Beside the drum of each dummy gun on an arcade ride lies a smaller canister, purely for show, and this is its body. The drum is an aluminium tube of 101.6 mm outside and 3 mm wall, closed at the rear; from that rear face it runs 178 mm forward to a shoulder of 112 mm diameter. The canister lies parallel to the drum and touches it along its outer side, 30° below the level of the axis, and a 3 mm flat cap, cut to suit, closes each end. It must bear shaking and a tug from a visitor's hand; 200 a year.

A length of stock tube with one vent hole is all this needs. I saw it from 6061 tube of 50.8 mm, half the drum's diameter, so that it reads as an accessory and not as a second drum.

The wall is 3 mm, the same as the drum's. The two touch along a line and are welded there, and equal walls take the heat alike; a thinner can would burn through first.

The body is 144 mm long, or 150 mm with its caps. Set 20 mm from the drum's rear face, it ends 8 mm before the shoulder, so it doesn't foul that wider part. Both ends are cut square, and the caps can be welded round the rim with no further work on the edges. Without a vent, though, the heated air can't get out once both caps are on, and blows through the last of the weld. So a 3 mm hole goes through the wall, 10 mm from the rear end, and is drilled before the second cap is welded; the can then goes on the drum with that hole underneath, where it also drains.

CAD program (build123d, mm):

```python
"""Gun can. Its rear end is z = 0, which lies 23 mm forward of the drum's rear face; +z is forward and +y down."""

from build123d import *

HEAVY = 3.04
GUN_WALL = 3
CAN_D = 50.8
CAN_Y = (20, 170)
VENT_D = 3
VENT_Z = 10


def outline(points, corner=0):
    with BuildSketch() as sketch:
        Polygon(*points, align=None) if sum(a[0] * b[1] - b[0] * a[1] for a, b in zip(points, [*points[1:], points[0]])) > 0 else Polygon(*points[::-1], align=None)
        if corner:
            fillet(sketch.vertices(), corner)
    return sketch.sketch


def turned(profile):
    """A round piece from its half section (r, z)."""
    with BuildPart() as piece:
        revolve(Plane.XZ * outline(profile), axis=Axis.Z)
    return piece.part


def ring(bore, d, height, edge=0.0):
    r, big = bore / 2, d / 2
    if not edge:
        return turned([(r, 0), (big, 0), (big, height), (r, height)])
    return turned([(r + edge, 0), (big - edge, 0), (big, edge), (big, height - edge), (big - edge, height), (r + edge, height), (r, height - edge), (r, edge)])


with BuildPart() as can:
    add(ring(CAN_D - 2 * GUN_WALL, CAN_D, CAN_Y[1] - CAN_Y[0] - 2 * HEAVY))
    with Locations(Plane((0, 0, VENT_Z), z_dir=(0, 1, 0))):  # vent, from the axis down through the lower wall only; drilled before the second cap is welded
        Cylinder(VENT_D / 2, CAN_D, align=(Align.CENTER, Align.CENTER, Align.MIN), mode=Mode.SUBTRACT)

result = can.part
```
